Deck crews need a rail over the bow of a submersible, to hold on to and to hang a handling line from. It swings up on two pivots when the opening hatch lifts it from below. The pivots lie on one axis; their lugs have outer faces 396.5 mm from the centre line, and each takes a shoulder screw from inside, 12 mm across, with 16 mm of M10 thread pointing outboard. The rail rests on two rubber buffers 495 mm ahead of the pivots, and its front must lie 600 to 700 mm ahead of them. Equipment between its sides reaches 370 mm from the centre line. Somebody may lean on the middle of the front with 500 N. Salt water and sun; five a year.

One bent bar does the whole job without a weld. It is solid aluminium rod, 25 mm across: solid, because the pivot screws need 16 mm of thread, which a tube's wall can't give, and aluminium so that the hatch has little to lift.

The sides run 410 mm from the centre line, which leaves 1 mm to each lug and clears the equipment. They end 20 mm behind the pivots, where a cross hole is tapped M10. The corners have a 75 mm bend radius, three times the rod's diameter. Their outside stretches by 12.5 / 75 = 17%, at which 6061 rod of full hardness (T6) may crack, so the rod is bent in the softer T4 temper and then aged to T6. The front is bowed, from about 610 mm ahead at the corners to 645 mm in the middle.

Taken as a simple beam 820 mm long, the front sees 500 × 820 / 4 = 102 N m. On the rod's 1,530 mm³ that is 67 MPa, well under the alloy's yield of about 240 MPa.

The model, in OpenSCAD:

```openscad
// Hoop.

$fn = 192;

HOOP_D = 25;
HOOP_Y = 410;
HOOP_X = [-275, 330];
HOOP_BOW = 40;
HOOP_BEND = 75;

HOOP_PATH = [
    [20, -HOOP_Y],
    [HOOP_X[0] - HOOP_X[1], -HOOP_Y],
    [HOOP_X[0] - HOOP_X[1] - HOOP_BOW, 0],
    [HOOP_X[0] - HOOP_X[1], HOOP_Y],
    [20, HOOP_Y]
];

function heading(a, b) = atan2(b[1] - a[1], b[0] - a[0]);
function left(a) = [-sin(a), cos(a)];

// Points and headings [point, angle] round a right-hand bend at corner p.
function bend(p, a0, a1, radius) =
    let (
        centre = p - left((a0 + a1) / 2) * radius / cos((a0 - a1) / 2),
        steps = ceil((a0 - a1) / 360 * $fn)
    )
    [for (i = [0 : steps])
        let (a = a0 + (a1 - a0) * i / steps)
        [centre + radius * left(a), a]];

// A rod along a line with rounded corners, all turning right.
module bent(points, radius, d) {
    last = len(points) - 1;
    stations = [
        [points[0], heading(points[0], points[1])],
        for (i = [1 : last - 1])
            each bend(points[i], heading(points[i - 1], points[i]),
                      heading(points[i], points[i + 1]), radius),
        [points[last], heading(points[last - 1], points[last])]
    ];
    n = $fn;
    rings = len(stations);

    polyhedron(
        points = [
            for (s = stations, j = [0 : n - 1])
                let (
                    t = 360 * j / n,
                    p = s[0] + d / 2 * cos(t) * left(s[1])
                )
                [p[0], p[1], d / 2 * sin(t)]
        ],
        faces = [
            [for (j = [0 : n - 1]) j],
            for (i = [0 : rings - 2], j = [0 : n - 1])
                let (k = (j + 1) % n)
                [i * n + j, (i + 1) * n + j, (i + 1) * n + k, i * n + k],
            [for (j = [n - 1 : -1 : 0]) (rings - 1) * n + j]
        ],
        convexity = 4
    );
}

difference() {
    bent(HOOP_PATH, HOOP_BEND, HOOP_D);
    for (s = [-1, 1])
        translate([0, s * (HOOP_Y + HOOP_D), 0])
            rotate([s * 90, 0, 0])
                cylinder(d = 10, h = 2 * HOOP_D);
}
```
